Current of 7.3 A has to reach the upper end of a furnace's heating coil, at about 1,150 °C, from a terminal block in the cool base, with little heat given off on the way. Taking the heater's axis and the underside of the base's top sheet as datum, the coil's tail is a 1 mm FeCrAl wire that hangs upright at 52 mm right and 3 mm back, between 194.5 and 203.5 mm up; below it a ceramic sleeve of 3.2 mm bore, at 53.75 mm right and 3 mm back, runs from 22 mm above to 6 mm below the datum and must be kept from dropping out. The block's tunnel, 3.5 mm in bore, runs front to back at 53.75 mm right and 9.5 mm down, with its mouth 12 mm and its clamp screw 17 mm in front of the axis; a repairer must be able to free the conductor with hand tools, and 2,000 are needed a year.

The top end is welded to the hot coil, where copper would melt, at 1,085 °C. A rod of the coil's own alloy stands the heat and welds to it readily.

At 2.5 mm diameter it has 6.25 times the wire's section. It gives off 1.45 / 4.91 × 7.3² = 16 W per metre, under 4 W over its 236 mm, where the 1 mm wire would give 98 W per metre. It still passes the 3.2 mm sleeve with 0.35 mm all round.

The rod is cut to length and goes in straight, because a bent foot would not pass the sleeve. Once the sleeve is on, the foot is bent forward at a 4 mm radius. The bend then keeps the sleeve up. The foot reaches 10 mm into the terminal's tunnel, past the clamp screw at 5 mm. For a repair the clamp is freed, and with it that of the coil's other lead, which shares the block; the block is then unscrewed and slid forward off both feet, and the foot straightened.

CAD program (build123d, mm):

```python
"""Long lead. The origin is on the heater's axis, 60.5 mm above the underside of the base's top sheet."""

from build123d import *

T = 1  # the base's top sheet
BASE_H = 64
FOOT_H = 8
BASE_TOP = FOOT_H + BASE_H
CEILING = BASE_TOP - T
PLATE_T = 1.5
PLATE_GAP = 9
FLOOR_T = 2
CAN_Z = BASE_TOP + PLATE_GAP + PLATE_T
BOARD_T = 50
SEAT_H = 3
BORE_R = 31.5
CHAMBER_WALL = 5
WIRE, TURNS, PITCH, TAIL_BEND, COIL_START = 1, 70, 2, 3, 6  # 16.3 m of FeCrAl: 30.2 ohms cold, 1540 W hot
LEAD_D = 2.5
LEAD_BEND = 4
LEAD_PITCH = 15
BLOCK_Y = -23
TUNNEL_DROP = 9
CHAMBER_R = BORE_R + CHAMBER_WALL
COIL_R = CHAMBER_R + WIRE / 2
BOARD_Z = CAN_Z + FLOOR_T
CHAMBER_Z = BOARD_Z + BOARD_T - SEAT_H
COIL_END, LAP_OFFSET = COIL_START + TURNS * PITCH, (WIRE + LEAD_D) / 2
LEADS = [(COIL_R + LAP_OFFSET, -TAIL_BEND), (COIL_R + LAP_OFFSET + LEAD_PITCH, TAIL_BEND)]
LONG_LEAD = (*LEADS[1], COIL_END - TAIL_BEND)
LEAD_Z = CEILING - TUNNEL_DROP - CHAMBER_Z
LEAD_END = BLOCK_Y + 1


def lead(x, y, top):
    """A rod from the coil's tail down into the base, where its foot is bent into the terminal block."""
    with BuildPart() as rod:
        with BuildLine():
            FilletPolyline((x, y, top), (x, y, LEAD_Z), (x, LEAD_END, LEAD_Z), radius=LEAD_BEND)
        with BuildSketch(Pos(x, y, top)):
            Circle(LEAD_D / 2)
        sweep()
    return rod.part


result = lead(*LONG_LEAD)
```
